This plate is the lower half of a small classroom robot's frame and carries its drives, battery and power electronics. Origin: robot's centre on the floor; x forward, y left; mm.
- Top face at z 16, where two gearmotors lie.
- Wheels 42 x 19, centred at (4.5, ±52), axle at z 21.
- Standoffs, M3: (±43, ±39). Nose skid, M3: (28, 0).
- Motor clamps: M2 at (-5 and 14, ±33); 1.9 pegs at (12.1, 35.6), (-3.1, 30.4), (12.1, -30.4), (-3.1, -35.6).
- Caster and battery holder: M2 at (-51, ±11.5).
- Optional front caster: plated 2.6 holes at (27, ±15).
- Pack 37 wide, 68 across, centred at x -51, held by 3.6 mm ties at y ±20.
- Loudspeaker, 20 mm, facing down at (28.5, 28).
- Leaded connectors, lamps, line sensors and a trimmer, to their makers' hole patterns.
- 60 g shock on the wheels; dry rooms.
- Width limit 145. 3,000 a year.

The plate has to carry circuits and loads, so the circuit board itself is the frame: FR4, 1.6 mm, etched and routed. Routing makes any outline without a tool.

A 130 mm disc keeps the M3 holes 5 mm inside the rim. Each wheel gets a notch 46 mm long with its floor at y ±41. That leaves 1.5 mm beside the tyre and 2.6 mm before and behind it at the top face. The notches' outer corners are rounded to 3.5 mm, since hands meet them.

Behind, a tail 76 mm wide runs to x -68 under the battery. Each tie passes through a 2.2 x 5 mm slot at x -31.9 and round the tail's edge, so the pack pulls on the deck and not on the caster's screws.

Peg holes are 2.0 mm, which aims the motor clamps within 0.1 mm. Seven 2 mm holes let the loudspeaker's sound out.

CAD program (CadQuery, mm):

```python
"""Lower deck. Its underside lies on z = 0, which is 14.4 above the floor; x and y are the robot's."""

import cadquery as cq

SIDES = (-1, 1)  # right, left
WHEEL_D = 42
AXLE_X = 4.5
MOTOR_Y = 46  # the gearbox's face
PEG_HOLE = 2
PEG_AT = (7.6, 2.6)
EAR_PITCH = 19
EAR_BACK = 13
M2_HOLE = 2.2
BOARD, DECK_D, ROUTER_R = 1.6, 130, 1
STANDOFF_X = 43
STANDOFF_Y = 39
M3_HOLE = 3.2
NOTCH_L, NOTCH_Y, NOTCH_R = 46, 41, 3.5
BRACKET_D = 2.6
SPARE_CASTER_AT = (27, 15)  # plated holes for an optional front caster
STANDOFFS = [(a * STANDOFF_X, s * STANDOFF_Y) for a in (1, -1) for s in SIDES]
SADDLE_SCREWS = [(AXLE_X + a * EAR_PITCH / 2, s * (MOTOR_Y - EAR_BACK)) for s in SIDES for a in SIDES]
SADDLE_PEGS = [(AXLE_X - s * a * PEG_AT[0], s * (MOTOR_Y - EAR_BACK - a * PEG_AT[1])) for s in SIDES for a in SIDES]
PACK_W = 37
HOLDER_X = -51
TIE_Y = 20
TIE_T = 1.2
TIE_SLOT_L, TIE_SLOT_W = 5, 2.2
TAIL_X, TAIL_W = -68, 76  # the lower deck runs on under the holder
CASTER_PITCH = 23
CASTER_SCREWS = [(HOLDER_X, s * CASTER_PITCH / 2) for s in SIDES]
SKID_X = 28
PITCH = 2.54
LOWER_BOX_X = -19.5
BOX_Y = 21
PH_PITCH = 2
XH_PITCH = 2.5
JACK_FRONT = 13.7
JACK_ANGLE = 120
LAMPS = [(45.5, -30.5), (54, 0), (45.5, 30.5)]
LINE_SENSORS = [(49, -22), (55.5, -8), (55.5, 8), (49, 22)]  # under the deck
TRIMMER_X = 39
SPEAKER_AT = (28.5, 28)
GRILLE_D, GRILLE_R, GRILLE_HOLES = 2, 4.5, 6
SWITCH_SOCKET_AT = (-33.2, -46.8)


def row(ways, pitch=PITCH, hole=1.0):
    """Pins along y, pin 1 at +y: x, y and the hole in the board."""
    return [(0, ((ways - 1) / 2 - k) * pitch, hole) for k in range(ways)]


def on_top(x, y, turn=0):
    return cq.Location((x, y, BOARD), (0, 0, turn))


def under(x, y):
    return cq.Location((x, y, 0), (180, 0, 0))


BOX_PINS = [(s * PITCH / 2, y, hole) for _, y, hole in row(5) for s in SIDES]
PH2_PINS = row(2, PH_PITCH, 0.8)
XH3_PINS = row(3, XH_PITCH, 1.1)
JACK_PINS = [(0, 0, 2.7), (0, -6, 2.7), (4.7, -3, 2.7)]  # centre pin, sleeve, switch
LAMP_PINS = row(2, hole=0.9)
LINE_PINS = [(-1.27, -2.75, 1.0), (1.27, -2.75, 1.0), (1.27, 2.75, 1.0), (-1.27, 2.75, 1.0)]  # collector, emitter, cathode, anode
LINE_CLIPS, LINE_KEY = [(s * 1.9, 0, 2.5) for s in SIDES], [(2.45, -4.65, 1.0)]
TRIMMER_PINS = [(0, PITCH, 0.8), (-PITCH, 0, 0.8), (0, -PITCH, 0.8)]
LOWER_PARTS = {
    "J1": (BOX_PINS, on_top(LOWER_BOX_X, -BOX_Y)),  # right ribbon
    "J2": (BOX_PINS, on_top(LOWER_BOX_X, BOX_Y)),  # left ribbon
    "J3": (row(6), on_top(*SWITCH_SOCKET_AT)),  # switch board
    "J4": (PH2_PINS, on_top(AXLE_X, -8, 90)),  # right motor
    "J5": (PH2_PINS, on_top(AXLE_X, 8, -90)),  # left motor
    "J6": (PH2_PINS, on_top(15, 16)),  # loudspeaker
    "J7": (XH3_PINS, on_top(-26.5, -44)),  # battery pack
    "J8": (JACK_PINS, cq.Location((0, 0, 0), (0, 0, JACK_ANGLE)) * on_top(DECK_D / 2 - JACK_FRONT, 0, 90)),  # charging adapter
    "RV1": (TRIMMER_PINS, on_top(TRIMMER_X, 0)),
    **{f"D{k + 1}": (LAMP_PINS, on_top(*at)) for k, at in enumerate(LAMPS)},
    **{f"U{k + 11}": (LINE_PINS + LINE_CLIPS + LINE_KEY, under(*at)) for k, at in enumerate(LINE_SENSORS)},
}


def pin_holes(parts):
    """Every hole that the leaded parts of a board need: x, y, diameter."""
    return [
        (*(seat * cq.Location((x, y, 0))).toTuple()[0][:2], d)
        for pins, seat in parts.values()
        for x, y, d in pins
    ]


def corners_at(body, test):
    return body.edges("|Z").filter(lambda e: test(e.Center().x, abs(e.Center().y)))


tail = (
    cq.Workplane("XY", origin=(TAIL_X / 2, 0, 0))
    .rect(-TAIL_X, TAIL_W)
    .extrude(BOARD)
    .edges("|Z")
    .fillet(NOTCH_R)
)
notches = (
    cq.Workplane("XY")
    .pushPoints([(AXLE_X, s * (NOTCH_Y + WHEEL_D / 2)) for s in SIDES])
    .rect(NOTCH_L, WHEEL_D)
    .extrude(BOARD)
    .edges("|Z")
    .fillet(ROUTER_R)
)
tie_slots = (
    cq.Workplane("XY")
    .pushPoints([(HOLDER_X + (PACK_W + TIE_T) / 2, s * TIE_Y) for s in SIDES])
    .rect(TIE_SLOT_W, TIE_SLOT_L)
    .extrude(BOARD)
    .edges("|Z")
    .fillet(ROUTER_R / 2)
)
grille = (
    cq.Workplane("XY", origin=(*SPEAKER_AT, 0))
    .circle(GRILLE_D / 2)
    .polarArray(GRILLE_R, 0, 360, GRILLE_HOLES)
    .circle(GRILLE_D / 2)
    .extrude(BOARD)
)

deck = cq.Workplane("XY").circle(DECK_D / 2).extrude(BOARD).union(tail).cut(notches)
deck = corners_at(deck, lambda x, y: y > NOTCH_Y + 2 * ROUTER_R and abs(abs(x - AXLE_X) - NOTCH_L / 2) < 0.01).fillet(NOTCH_R)
deck = corners_at(deck, lambda x, y: abs(y - TAIL_W / 2) < 0.01 and x > TAIL_X + 2 * NOTCH_R).fillet(NOTCH_R)
deck = deck.cut(tie_slots).cut(grille)

holes = [(x, y, M3_HOLE) for x, y in STANDOFFS + [(SKID_X, 0)]] + [(x, y, M2_HOLE) for x, y in SADDLE_SCREWS + CASTER_SCREWS]
holes += [(x, y, PEG_HOLE) for x, y in SADDLE_PEGS] + [(SPARE_CASTER_AT[0], s * SPARE_CASTER_AT[1], BRACKET_D) for s in SIDES]
holes += pin_holes(LOWER_PARTS)
for d in sorted({d for _, _, d in holes}):
    points = [(x, y) for x, y, size in holes if size == d]
    deck = deck.cut(cq.Workplane("XY").pushPoints(points).circle(d / 2).extrude(BOARD))

result = deck
```
